- Holds and guides 300 mm of nail strip in an air nailer. Nails: 38 mm long, shank up to 3.76 mm, round head 7.2 mm, leaning 30° from square to the rail.
- Datum: first mounting screw; u rearward along the rail, v up, y 0 the nails' plane.
- Fixings, all on the side y 10.3 and at v 0: M5 to the nose at u 0 and 16.2; M6 to the handle at u 215.7; M5 to an end cap at u 398.4. Heads inside must clear the nails.
- The nose's seat: a face parallel to the nails runs from u 0.4, v 17.7 down to u -20.2, v -18.1. At its top the nose reaches back over the rail, at v 17.7, to u 10. At its foot a ledge square to the nails runs back to u -11.1, v -23.3, and from there the nose drops away square to the rail. The seat's two inner corners have radius 3.3, the nose's edge over the rail 2.6; the ledge's rear edge is sharp.
- The end cap's seat is parallel to the nails and crosses v 0 at u 417.4.
- Nail heads are centred at v 17.
- A follower, 73 mm long, slides along the other side. Its runners lie between y -8.5 and -6, at v 10.1 to 15.8 and v -19.9 to -25.7; below v -22.7 the lower one reaches in to y -2.6. A 5.6 mm wide spring strip lies under the lower one, hooked over the front.
- Rain, sawdust, knocks. 8,000 a year.

Every section along the rail is the same, so an extrusion in 6063-T6 makes it in one piece; it is sawn, milled at the ends and holes, and anodised.

The heads hang in a channel 8.2 mm wide at the top, and the shanks pass through a 4.4 mm way below it. One side stays open, so the follower's claw can reach the nails, sawdust falls out and the die needs no closed hollow. On that side two grooves take the runners, and the floor of the lower one carries the spring strip.

On the closed side a second channel, 11.9 mm high, sinks the screw heads behind the shanks' way, so strips slide past them. Walls are mostly about 2 mm. The rail is 427 mm long, which leaves the 73 mm follower some 350 mm of travel for 300 mm of nails. Both ends are cut parallel to the nails. The front is also cut back at top and bottom, 0.2 mm clear of the nose's overhang and ledge, but not of the ledge's sharp rear edge. That edge lies 2.53 mm from the centre of the cut's 2.5 mm inner corner, so the rail as drawn fouls it by 0.03 mm. The cut behind the ledge must move back 1 mm, square to the nails; the edge is then 2.3 mm from the centre, 0.2 mm clear.

CAD program (CadQuery, mm):

```python
"""Magazine. X runs rearward along the rail, Z up from its top edge; the brief's datum, the first mounting screw, is at x 12.07, z -21.1.

The layout is the nailer's own frame: z runs up along the nails, x rearward from the axis on which they are driven.
"""

from math import cos, radians, sin
import cadquery as cq

ANGLE, MAG_Z, MAG_FRONT, MAG_REAR, MAG_DEPTH, MAG_Y = 30, 95, 12.5, 382.4, 49.2, 10.3
CHANNEL_Y = 8.3
CHANNEL_DEPTH = 21.1
TRACK_FLOOR = 47.4
MAG_SCREWS = (21, 35)
HANDLE_BOLT = 207.8
CAP_BOLT = 366
COS, SIN = cos(radians(ANGLE)), sin(radians(ANGLE))


def mag(x, depth):
    """The layout point at x that lies so deep under the magazine's top edge."""
    return x, MAG_Z + (x * SIN - depth) / COS


def on_rail(x, depth):
    """The same point in the magazine's own frame."""
    return (x - depth * SIN) / COS, -depth


SEAT_R = 3.3
MAG_SECTION = [(-4.8, 0), (4.8, 0), (5.8, 1.5), (5.8, 8.3), (4.2, 9.5), (4.2, 13.2), (MAG_Y, 13.2), (MAG_Y, 29), (4.2, 29), (4.2, 47.5), (3, MAG_DEPTH), (-9, MAG_DEPTH), (-MAG_Y, 47.5), (-MAG_Y, 43.3), (-8.8, 43.3),
               (-8.8, TRACK_FLOOR), (-2.3, TRACK_FLOOR), (-2.3, 43.3), (-0.8, 43.3), (-0.8, TRACK_FLOOR), (2.2, TRACK_FLOOR), (2.2, 31.4), (2.7, 30.6), (2.2, 29.9), (2.2, 27), (7, 27), (CHANNEL_Y, 26.6), (CHANNEL_Y, 15.6), (7, 15.1),
               (2.2, 15.1), (2.2, 12.2), (2.7, 11.5), (2.2, 10.7), (2.2, 6.7), (4.1, 6.7), (4.1, 1.6), (-4.1, 1.6), (-4.1, 6.7), (-2.2, 6.7), (-2.2, 13), (-3.7, 13), (-3.7, 8.3), (-5.7, 8.3), (-5.7, 5), (-8.8, 5), (-8.8, 8.3), (-MAG_Y, 8.3),
               (-MAG_Y, 5), (-9, 3.4), (-5.8, 3.4), (-5.8, 1.5)]
# A third number rounds that corner.
MAG_NOTCH = [mag(21, -3), (*mag(21, 3.6), 2.5), (*mag(MAG_FRONT, 3.6), SEAT_R + 0.2), (MAG_FRONT, 57.2, SEAT_R + 0.2), (23.4, 57.2, 2.5), (28.4, 48.5)]
MAG_HOLES = [(x, 5.5) for x in (*MAG_SCREWS, CAP_BOLT)] + [(HANDLE_BOLT, 6.4)]

# The side outline in the layout, then turned into the magazine's own frame
side = [p[:2] for p in MAG_NOTCH] + [mag(MAG_REAR, 55), mag(MAG_REAR, -3)]
ends = cq.Workplane("XZ").polyline(side).close().extrude(15, both=True)
for x, z, r in [p for p in MAG_NOTCH if len(p) > 2]:
    ends = ends.edges(cq.selectors.NearestToPointSelector((x, 0, z))).fillet(r)
ends = ends.translate((0, 0, -MAG_Z)).rotate((0, 0, 0), (0, 1, 0), ANGLE)

magazine = (
    cq.Workplane("YZ", origin=(-30, 0, 0))
    .polyline([(y, -depth) for y, depth in MAG_SECTION])
    .close()
    .extrude(480)
    .intersect(ends)
)
for x, d in MAG_HOLES:
    hole = cq.Workplane("XZ", origin=(0, 5, 0)).moveTo(*on_rail(x, CHANNEL_DEPTH)).circle(d / 2).extrude(-10)
    magazine = magazine.cut(hole)

result = magazine
```
